Heat-sink fins stand up through a hood's ceiling into wet cooling air, and this part keeps that air from the 400 V board below by sealing the 2 mm gap between the sink's flat base and the ceiling. From the sink's centre, the base is 160 × 84 mm, the fins fill 125.5 × 70 mm, 5.7 mm screw heads sit at (±75, ±22), the ceiling begins at x = −72, and a power socket, 17 mm along x and 35 along y, rises through a wider ceiling hole at (98, 15). The sink may reach 85 °C, and one is needed for each of 100 drones a year.

Two leaks have to be closed, one round the fins and one round the socket, and they lie close enough for a single sheet. It is closed-cell silicone foam, which stands the sink's heat, 3 mm thick and squeezed to 2 mm.

The sheet runs from x = −71 to 116 mm and is 84 mm wide, like the sink's base. The fin opening is 127 × 71.5 mm, 0.75 mm clear of the fins, which leaves a sealing band of at least 6 mm.

Beyond the sink there is no base to press the foam, so it is glued to the ceiling and has to seal on the socket's sides instead. That opening is 15 × 33 mm, 2 mm smaller than the socket each way, which gives 1 mm of grip on each side. The play in the hood's screws (0.25 mm), the board's screws (0.1 mm) and the socket's pins (0.15 mm) can add up to 0.5 mm, so at least 0.5 mm of grip remains. A grip of 0.3 mm would leave a 0.2 mm leak along one side.

Two 7 mm holes clear the screw heads on the socket's side; the other two lie outside the sheet. Laser cutting makes the whole outline in one pass.

CAD program (build123d, mm):

```python
"""Sink gasket. It lies on the sink's land and grips the feed socket; the origin is at the sink's centre in plan, on the sheet's underside."""

from build123d import *

MAIN_SIZE = (35, 17)
SINK_HOLES = [(x, y) for x in (-75, 75) for y in (-22, 22)]
SINK_L = 84
SINK_FIN = 0.5
SINK_FIN_L = 70
SINK_PITCH = 2.5
SINK_FINS = 51
FIN_FIELD = (SINK_FINS - 1) * SINK_PITCH + SINK_FIN + 1.5, SINK_FIN_L + 1.5  # the opening that the fins pass
WING_TO_X = -72
GASKET_T = 3
OUTLET_AT = (98, 15)
SOCKET_GRIP = 1  # on each side; play in screws and pins can take up 0.5


def pierce(points, d):
    with Locations(*points):
        Circle(d / 2, mode=Mode.SUBTRACT)


with BuildPart() as gasket:
    with BuildSketch():
        with Locations((WING_TO_X + 1, 0)):
            RectangleRounded(OUTLET_AT[0] + MAIN_SIZE[1] - WING_TO_X, SINK_L, 3, align=(Align.MIN, Align.CENTER))
        RectangleRounded(*FIN_FIELD, 1, mode=Mode.SUBTRACT)
        with Locations(OUTLET_AT):
            RectangleRounded(MAIN_SIZE[1] - 2 * SOCKET_GRIP, MAIN_SIZE[0] - 2 * SOCKET_GRIP, 2, mode=Mode.SUBTRACT)
        pierce(SINK_HOLES[2:], 7)
    extrude(amount=GASKET_T)

result = gasket.part
```
